A sausage stuffer needs a filling tube for the thinnest casings, 16 mm in outside diameter at the tip, with at least 120 mm of slim length for the gathered casing. Its other end is clamped, without a gasket, against the flat end of a spigot with a 50 mm bore and a face 55 mm across. The clamp is a nut with an M60 x 4 thread, 55.7 mm across the crests; its shoulder is 4 mm thick with a 51 mm hole, and the tube is put in through the nut from the thread side. Mince comes through at 1.5 bar, or 3.8 bar if the crank is forced, and a hand may rest on the tip with 50 N. The tube touches food, gets washed in hot water and must not tear the casing. We will need 3,000 a year.

Polypropylene is fit for food and hot water, and at this volume a mould pays, so the tube is an injection moulding with an even wall of about 1.5 mm.

The flange is 55 mm across and 2 mm thick: it covers the spigot's face and still passes the nut's thread. A 50 mm throat centres it in the nut's hole. Behind the nut a cone narrows the passage by 28 mm from the flange's face, with no step inside the tube; a step of 1.3 mm remains where it meets the spigot's bore.

From there the tube tapers from 20.8 to 16 mm over 132 mm. The taper gives the mould its draft, and the thicker root is where the bending is greatest: 50 N on the tip makes 50 x 132 / 410 mm³ = 16 MPa, about half of what the plastic yields at. Pressure adds little. The tip's outer edge is rounded to 0.8 mm so the casing slides on without tearing. The bore there is 13 mm.

The part in FreeCAD (millimetres):

```python
"""Nozzle 16."""

import FreeCAD as App
import Part
from FreeCAD import Vector

NUT_LIP = 4
NOZZLE_L, NOZZLE_WALL, NOZZLE_CONE = 160, 1.5, 28
NOZZLE_FLANGE_D, NOZZLE_FLANGE, NOZZLE_THROAT_D, NOZZLE_TAPER = 55, 2, 50, 2.4


def turned(*points):
    """A solid of revolution about Z through (radius, z) points."""
    profile = Part.makePolygon([Vector(r, 0, z) for r, z in points + points[:1]])
    return Part.Face(profile).revolve(Vector(0, 0, 0), Vector(0, 0, 1), 360)


def nozzle_bore(d):
    throat, tip = NOZZLE_THROAT_D / 2 - NOZZLE_WALL, d / 2 - NOZZLE_WALL
    return turned(
        (0, 0),
        (throat + 0.2, 0),
        (throat, NUT_LIP + NOZZLE_FLANGE),
        (tip + NOZZLE_TAPER, NOZZLE_CONE - 0.5),
        (tip, NOZZLE_L),
        (0, NOZZLE_L),
    )


d = 16

flange, throat, tip = NOZZLE_FLANGE_D / 2, NOZZLE_THROAT_D / 2, d / 2
nozzle = turned(
    (0, 0),
    (flange, 0),
    (flange, NOZZLE_FLANGE),
    (throat + 0.2, NOZZLE_FLANGE),
    (throat, NUT_LIP + NOZZLE_FLANGE + 0.6),
    (tip + NOZZLE_TAPER, NOZZLE_CONE),
    (tip, NOZZLE_L),
    (0, NOZZLE_L),
)
tip_edges = [e for e in nozzle.Edges if e.BoundBox.ZMin > NOZZLE_L - 0.1]
nozzle = nozzle.makeFillet(0.8, tip_edges).cut(nozzle_bore(d))

result = nozzle
Part.show(result)
```
